In a folded gear train this wheel is driven low down but must deliver its torque, 0.2 N m in a stall, to a coaxial steel pinion higher up. Its driver has 11 teeth, module 0.3, profile shift +0.4, stands 9.0 mm away and offers teeth from z = -0.3 to 1.8 mm; the reduction is 49 to 11. Inside, a fixed hood 7.4 mm across rises to z = 1.3, and a boss of 3.8 mm to z = 3.8, where the steel pinion runs on it. That pinion has ten teeth, module 0.4, shift +0.3, and its working teeth must be clear from z = 6.2. Another pinion, 6.4 mm across, turns on the driver's axis above z = 1.85. Greased; 100,000 a year.

The drive comes in low and leaves high, with a fixed hood in between, so the wheel becomes a hat. Its brim has 49 teeth, 15.1 mm over the tips. It is 1.6 mm thick and carries 0.2 / 0.00735 = 27 N. It must end below z = 1.85, or it would run into the pinion above.

That pinion also limits the crown: 9.0 - 3.2 leaves a radius of 5.8 mm, and I use 5.2. The bore is 8.2 mm, which clears the hood by 0.4 a side and leaves a wall of 1.1. The crown is 5.8 mm high with a 1.8 mm web.

The web has a broached hole in the shape of the steel pinion's turned-down teeth, tight on the tips, with a countersink on top where they enter. I turn the hat from 7075 bar and hollow it in a second chucking. Broaching, hobbing and hard anodising follow.

The model, in build123d:

```python
"""Second wheel."""

import math
from collections import namedtuple
from build123d import *

Gear = namedtuple("Gear", "module teeth shift backlash")
PRESSURE_ANGLE, SHIFT, SMALL_SHIFT = 20, 0.4, 0.3  # the smaller shift leaves the tips of small pinions and the roots of aluminium teeth thicker
SECOND_WHEEL = Gear(0.3, 49, -SHIFT, 0.045)
SECOND_PINION = Gear(0.4, 10, SMALL_SHIFT, 0.025)


def tip_d(gear):
    return gear.module * (gear.teeth + 2 + 2 * gear.shift)


PRESS, FLANK_PLAY = 0.02, 0.04
Stub = namedtuple("Stub", "d pilot length")  # a pinion's turned-down teeth, pressed into the broached wheel; they stand proud of it as a thrust face
SECOND_STUB = Stub(4.4, 3.6, 1.95)
SOCKET_SINK = 0.1  # how far a socket's countersink passes the stub's tips
SECOND_WHEEL_T = 1.6
HAT_D, HAT_BORE, HAT_H, HAT_WEB = 10.4, 8.2, 5.8, 1.8


def level(z):
    return Plane.XY.offset(z)


def polar(r, angle):
    return r * math.cos(angle), r * math.sin(angle)


def pillar(places, d, z0, z1, angle=0.0, mode=Mode.ADD):
    """A round boss or hole at each (x, y), d across at z0 and narrowing by the draft toward z1."""
    far = d - 2 * abs(z1 - z0) * math.tan(math.radians(angle))
    with Locations(*[(x, y, (z0 + z1) / 2) for x, y in places]):
        if angle:
            Cone(*((d / 2, far / 2) if z1 > z0 else (far / 2, d / 2)), abs(z1 - z0), mode=mode)
        else:
            Cylinder(d / 2, abs(z1 - z0), mode=mode)


def sink(place, d, z, depth, down=True):
    """A 45 degree countersink, d across at z."""
    pillar([place], d, z, z - depth if down else z + depth, 45, Mode.SUBTRACT)


def rim_at(part, z, d=None):
    """The edges that lie at height z; with d, only the circle of that diameter."""
    flat = [e for e in part.edges() if abs(e.bounding_box().min.Z - z) < 1e-3 and abs(e.bounding_box().max.Z - z) < 1e-3]
    return flat if d is None else [e for e in flat if e.geom_type == GeomType.CIRCLE and abs(2 * e.radius - d) < 0.05]


def flank(gear, radius):
    """Half the angle that an involute tooth covers at that radius."""
    alpha, pitch_r = math.radians(PRESSURE_ANGLE), gear.module * gear.teeth / 2
    thickness = gear.module * (math.pi / 2 + 2 * gear.shift * math.tan(alpha)) - gear.backlash
    beta = math.acos(min(pitch_r * math.cos(alpha) / radius, 1))
    return thickness / (2 * pitch_r) + (math.tan(alpha) - alpha) - (math.tan(beta) - beta)


def teeth(gear, z=0.0, turned_to=None):
    """A spur gear's section, one tooth on +X; turned_to cuts the tips down to that diameter."""
    root, step = tip_d(gear) / 2 - 2.25 * gear.module, 2 * math.pi / gear.teeth
    tip = (turned_to or tip_d(gear)) / 2
    foot = max(gear.module * gear.teeth / 2 * math.cos(math.radians(PRESSURE_ANGLE)), root + 0.25 * gear.module)
    radii = [foot + (tip - foot) * k / 4 for k in range(5)]
    rising, falling = ([polar(r, side * flank(gear, r)) for r in radii] for side in (-1, 1))
    with BuildLine() as tooth:
        Spline(*rising)
        ThreePointArc(rising[-1], (tip, 0), falling[-1])
        Spline(*falling[::-1])
        ThreePointArc(falling[0], polar(root, step / 2), polar(foot, step - flank(gear, foot)))
    with BuildSketch(level(z)) as s:
        make_face([edge.rotate(Axis.Z, 360 * k / gear.teeth) for k in range(gear.teeth) for edge in tooth.edges()])
    return s.sketch


def socket(gear, stub):
    """A wheel's broached hole: the pinion's turned-down teeth round the drilled pilot, tight on the tips and free on the flanks, so that they find their slots."""
    with BuildSketch() as s:
        add(teeth(gear._replace(backlash=gear.backlash - FLANK_PLAY), turned_to=stub.d - PRESS))
        Circle(stub.pilot / 2)
    return s.sketch


AXIS = [(0, 0)]


def stub_seat(pinion, stub, top):
    """The socket, with a countersink at the face where the stub enters."""
    extrude(socket(pinion, stub), amount=top, mode=Mode.SUBTRACT)
    sink(*AXIS, stub.d + 2 * SOCKET_SINK, top, (stub.d - stub.pilot) / 2 + 2 * SOCKET_SINK)


# a hat, which goes over the fixed hood
with BuildPart() as p:
    extrude(teeth(SECOND_WHEEL), amount=SECOND_WHEEL_T)
    pillar(AXIS, HAT_D, 0, HAT_H)
    chamfer(rim_at(p, HAT_H), 0.3)
    pillar(AXIS, HAT_BORE, 0, HAT_H - HAT_WEB, mode=Mode.SUBTRACT)
    stub_seat(SECOND_PINION, SECOND_STUB, HAT_H)

result = p.part
```
